Used wash solvent drips from a spout 10 mm above a 3 mm ABS deck, and this part has to catch it and pass it to a 6 mm hose underneath without letting it touch the deck. It fits an 8.4 mm hole, held from below by a thin M8 nut 4 mm high; from the hole's centre, a rib stands 6.25 mm to the right and the corner of a pocket 7 mm away at the front left, with root radii of 0.75 and 1.25 mm. A second waste tube, 1.6 mm thick, also ends inside it, 4 mm below the deck's top. We build 1,000 instruments a year with one in each.

The deck's ABS would craze under solvent, so the whole path is one piece of polypropylene, from the catching rim to the hose. A joint at deck level could leak onto the very plastic it protects.

The rim is 11 mm across and 3 mm high. That reaches right to the foot of the rib's rounded root, 5.5 mm from the hole's centre, with no gap, and covers the hole's edge by 1.3 mm all round. The thread has about 0.2 mm of play in the hole, so hold the funnel to the left, away from the rib, while the nut is tightened; 1.1 mm of cover is then left on the rib's side. A 45° cone narrows from 9 mm to a 4 mm bore, which leaves room for drips to run past the 1.6 mm tube.

The M8 thread starts 2 mm under the rim, inside the deck's thickness, so the nut can pull up fully. Below it the spigot is 6.4 mm, tapered at the end. It grips the 6 mm hose, and the nut passes over it. The part is turned and drilled from the spigot end, parted off, and then countersunk for the cone.

The model, in CadQuery:

```python
"""Waste funnel. Takes the wash waste through the deck to its 6 mm hose; M8."""

import cadquery as cq

FUNNEL_D = 11
FUNNEL_H = 3


def turned(profile):
    """Revolves corners (r, z) about z."""
    return cq.Workplane("XZ").polyline(profile).close().revolve(360, (0, 0), (0, 1))


rim = FUNNEL_D / 2
funnel = turned([(2, 0.5), (rim - 1, FUNNEL_H), (rim, FUNNEL_H), (rim, 0), (3.2, 0), (3.2, -2), (4, -2), (4, -7.5), (3.2, -8.3), (3.2, -16.5), (2.7, -18), (2, -18)])

result = funnel
```
